A lid for a plastic seed hopper on a machine that shakes, tilts and stands in the rain.

The hopper's mouth:
- rim 170 by 272 mm outside, corners cut off by about 16 mm;
- inner opening 157 by 259 mm;
- rim 2.4 mm thick, standing out from the hopper's wall, so it can be gripped from below.

The lid must:
- stay on over rough ground, yet lift off with one gloved hand many times a day;
- keep rain and splashed mud out of the seed;
- leave hand room to the next lid, with hoppers 250 mm apart across their narrow side;
- need no loose parts.

Sun, water and mud. The yearly number is 1,000.

Polypropylene bends again and again without cracking, so the lid can carry its own snaps, and a thousand a year justify a mould. Plain polypropylene turns brittle in the sun, and the snaps would then crack, so the lid must be moulded in a grade stabilised against UV light.

A skirt reaches 8 mm down round the rim with 0.2 to 0.5 mm of play, which makes the lid 175 by 277 mm and leaves 75 mm to its neighbour. Walls are 2 mm. The middle rises 9 mm on sloping sides, which stiffens the top.

At each short end a bead 30 mm long reaches 0.8 mm under the rim. A gentle slope below leads it on, and its upper face lies at 45 degrees, so a firm pull frees it.

The beads are undercuts. A window in the top above each lets the mould form it without a slide. The windows lie over the solid rim, so rain that enters lands there and not in the seed.

The model, in CadQuery:

```python
"""Hopper lid."""

import math
import cadquery as cq

SHUT_OFF = 3.5
HOPPER = [(0, 38.5, 76.5, 6), (25, 38.9, 77.2, 6), (86, 77, 128, 22), (259, 81, 132, 24)]  # height, half width, half length, corner
HOPPER_WALL = 2.4
HOPPER_RIM = 4
LID_WALL = 2


def tan(degrees):
    return math.tan(math.radians(degrees))


def both(points):
    """The points and their mirror images; a right half gives a whole outline."""
    return [*points, *[(-p[0], *p[1:]) for p in reversed(points)]]


def cut_corners(z, x, y, r):
    """A rectangle whose corners are cut by flats that touch this radius."""
    cut = r * (2 - math.sqrt(2))
    corners = both([(x - cut, -y, z), (x, cut - y, z), (x, y - cut, z), (x - cut, y, z)])
    wire = cq.Wire.makePolygon(corners, close=True)
    return wire.fillet2D(r / 4, wire.Vertices())


def funnel(rows):
    return cq.Workplane(obj=cq.Solid.makeLoft([cut_corners(*row) for row in rows], True))


def grown(row, by, z):
    return (z, *(size + by for size in row[1:]))


LID = [(HOPPER_RIM + 2.5, -8), (HOPPER_RIM + 2.2, 2), (-4, 2), (-12, 11)]  # growth over the outside of the hopper's wall at its top, without the rim; height over the rim's top, where z is 0


def lid_bead(side, window=False):
    """A bead that snaps under the hopper's rim and lets go on a 45 degree ramp, or the window over it through which it is moulded."""
    y, crest = HOPPER[-1][2] + HOPPER_RIM, -HOPPER_WALL - 0.1
    if window:
        section = [(-2.8, 2), (0.6, 2), (0.5, crest + 0.5), (-0.9, crest - 0.9), (-2.4, crest - 0.9)]
        lean = tan(SHUT_OFF)
    else:
        section = [(1, -1), (-0.8, -1), (-0.8, crest - 0.8), (1, crest - 5)]
        lean = 0
    ends = [[(s * (15 + (z - crest + 0.9) * lean), side * (y + u), z) for u, z in section] for s in (-1, 1)]
    return cq.Workplane(obj=cq.Solid.makeLoft([cq.Wire.makePolygon(end, close=True) for end in ends], True))


lid = (
    funnel([grown(HOPPER[-1], *row) for row in LID[:2]])
    .union(funnel([grown(HOPPER[-1], *row) for row in LID[2:]]))
    .cut(funnel([grown(HOPPER[-1], LID[0][0] - LID_WALL, LID[0][1]), grown(HOPPER[-1], LID[1][0] - LID_WALL, 0)]))
    .cut(funnel([grown(HOPPER[-1], by - 1, z - LID_WALL) for by, z in LID[2:]]))
)
for side in (-1, 1):
    lid = lid.union(lid_bead(side)).cut(lid_bead(side, window=True))

result = lid
```
